Please design the lid for a controller box on the back of a belt. Five are needed a year.

The tray below is 104 × 72 mm with 6 mm corner radii and 2.4 mm walls. Measured from its centre, M3 inserts sit flush with its rim at (±46, ±30), in 9 mm posts. The board's top face lies 3.8 mm below the rim; leave at least 8 mm free above it for its parts.

Leads cross the wall with their axes 1.2 mm below the rim. Two of 4 mm diameter leave at the ends, at y = 11. Two of 3 mm leave at the lower edge, at x = 0 and 13. Four more, 2.4 mm thick, stay below the rim.

The wearer may lean against a wall or chair back. Someone will fit the lid by feel, so it should find its own place before the screws go in.

The board's parts need 8 mm and the tray gives 3.8, so the lid is hollow by 5.4 mm under a 4 mm top, 9.4 mm high in all. That leaves 9.2 mm over the board.

Four 9 mm posts run down to the tray's posts, so screw force and the push of a flat wall go straight through rather than into the top. A padded chair back also presses on the top between them, which spans 99 × 67 mm: 200 N spread over it would bend 2 mm of PETG (2000 N/mm²) by up to 3 mm, and only 1.2 mm is spare over the board's parts. So the top is 4 mm thick, which bends an eighth as much, 0.4 mm. The lid takes M3 × 14 screws, which reach 4.6 mm below the rim.

Four short ribs on the long walls end in tongues that reach 2 mm into the tray, 0.5 mm clear of its wall. They locate the lid up and down before the screws are in, but alone would let it slide nearly 8 mm either way sideways. So each end wall has a rib and tongue of the same kind, 6 mm wide at y = 0 and also 0.5 mm clear of the tray's wall, and the lid finds its own place in both directions.

Only the 4 mm and 3 mm leads rise above the rim, so the lid has four rounded notches for them, each 0.7 mm larger than its lead. The thinner leads need none. Upside down, though, the lid drops in just as well, and with these notches alone would pinch the 4 mm leads, which stand 0.8 mm above the rim. The same four notches are therefore cut again half a turn round, so that either way up is right.

It is printed in PETG, outer face down. Walls, posts and ribs grow upward from that face and the tongues come last on top of the ribs, with no supports. The outer edge has a 1.2 mm chamfer, so nothing sharp meets a chair.

CAD program (CadQuery, mm):

```python
"""Box lid, as worn: z = 0 is the tray's rim, z runs out from the wearer's back and y up."""

import cadquery as cq

LEFT, RIGHT = 1, -1  # the wearer's sides; x runs to his right
BOTH = (LEFT, RIGHT)
ON_BASE = (True, True, False)
PRINT_PLAY = 0.7  # on the diameter of printed holes and slots
LEAD_D, POD_LEAD_D, CORD_D = 2.4, 4, 3
BOX_L = 104
BOX_W = 72
BOX_R = 6
BOX_WALL = 2.4
BOX_H = 13.4
LID_H = 9.4
LID_TOP = 4  # a padded chair back presses on it
LID_SCREWS = (92, 60)
BOARD_L = 80
BOARD_T = 1.6
BOARD_Z = 8
SUPPLY_WIRE_D = 1.5
WIRE_Z = BOARD_Z + BOARD_T + 2.6
LEG_SOCKETS = {"pod": (11, 8, POD_LEAD_D), "gyro": (-8, 3, LEAD_D), "heel": (-18, 2, LEAD_D)}  # y, ways, its lead's diameter
SOCKETS = {(name, side): (-side * BOARD_L / 2, y, 90 + 90 * side, ways, lead) for side in BOTH for name, (y, ways, lead) in LEG_SOCKETS.items()}  # mouth's x and y, way it faces, ways, lead
SOCKETS |= {"supply": (0, -25, 270, 4, 2 * SUPPLY_WIRE_D), "stop": (13, -25, 270, 5, CORD_D)}  # these carry 24 V: their outer ways are empty, and key them against the sensors' plugs


def socket(name):
    """A socket's mouth on the board's top, x the way it faces, measured from the middle of the tray's underside."""
    x, y, facing, *_ = SOCKETS[name]
    return cq.Location(cq.Vector(x, y, BOARD_Z + BOARD_T), cq.Vector(0, 0, 1), facing)


lid = (
    cq.Workplane("XY")
    .box(BOX_L, BOX_W, LID_H, centered=ON_BASE)
    .edges("|Z")
    .fillet(BOX_R)
    .faces(">Z")
    .edges()
    .chamfer(1.2)
)

bosses = cq.Workplane("XY").rarray(*LID_SCREWS, 2, 2).circle(4.5).extrude(LID_H - LID_TOP)
cavity = (
    cq.Workplane("XY")
    .box(BOX_L - 2 * BOX_WALL, BOX_W - 2 * BOX_WALL, LID_H - LID_TOP, centered=ON_BASE)
    .edges("|Z")
    .fillet(BOX_R - BOX_WALL)
    .cut(bosses)
)
lid = lid.cut(cavity)

# ribs whose ends locate the lid, 0.5 clear
lid = lid.union(cq.Workplane("XY").rarray(60, BOX_W - 2 * BOX_WALL - 1.2, 2, 2).rect(8, 2.4).extrude(LID_H - 1))
lid = lid.union(cq.Workplane("XY").rarray(60, BOX_W - 2 * BOX_WALL - 2.3, 2, 2).rect(8, 1.3).extrude(-2))
# the same on the end walls, to locate it sideways
lid = lid.union(cq.Workplane("XY").rarray(BOX_L - 2 * BOX_WALL - 1.2, 1, 2, 1).rect(2.4, 6).extrude(LID_H - 1))
lid = lid.union(cq.Workplane("XY").rarray(BOX_L - 2 * BOX_WALL - 2.3, 1, 2, 1).rect(1.3, 6).extrude(-2))

lid = lid.cut(cq.Workplane("XY").rarray(*LID_SCREWS, 2, 2).circle((3 + PRINT_PLAY) / 2).extrude(LID_H))

for name, (*_, lead) in SOCKETS.items():  # the notches' upper halves, cut again half a turn round, so that the lid fits either way up
    if lead / 2 > BOX_H - WIRE_Z:
        notch = (
            cq.Workplane("YZ")
            .center(0, WIRE_Z - BOARD_Z - BOARD_T)
            .circle((lead + PRINT_PLAY) / 2)
            .extrude(14)
            .val()
            .moved(cq.Location(cq.Vector(0, 0, -BOX_H)) * socket(name))
        )
        for turn in (0, 180):
            lid = lid.cut(cq.Workplane(obj=notch).rotate((0, 0, 0), (0, 0, 1), turn))

result = lid
```
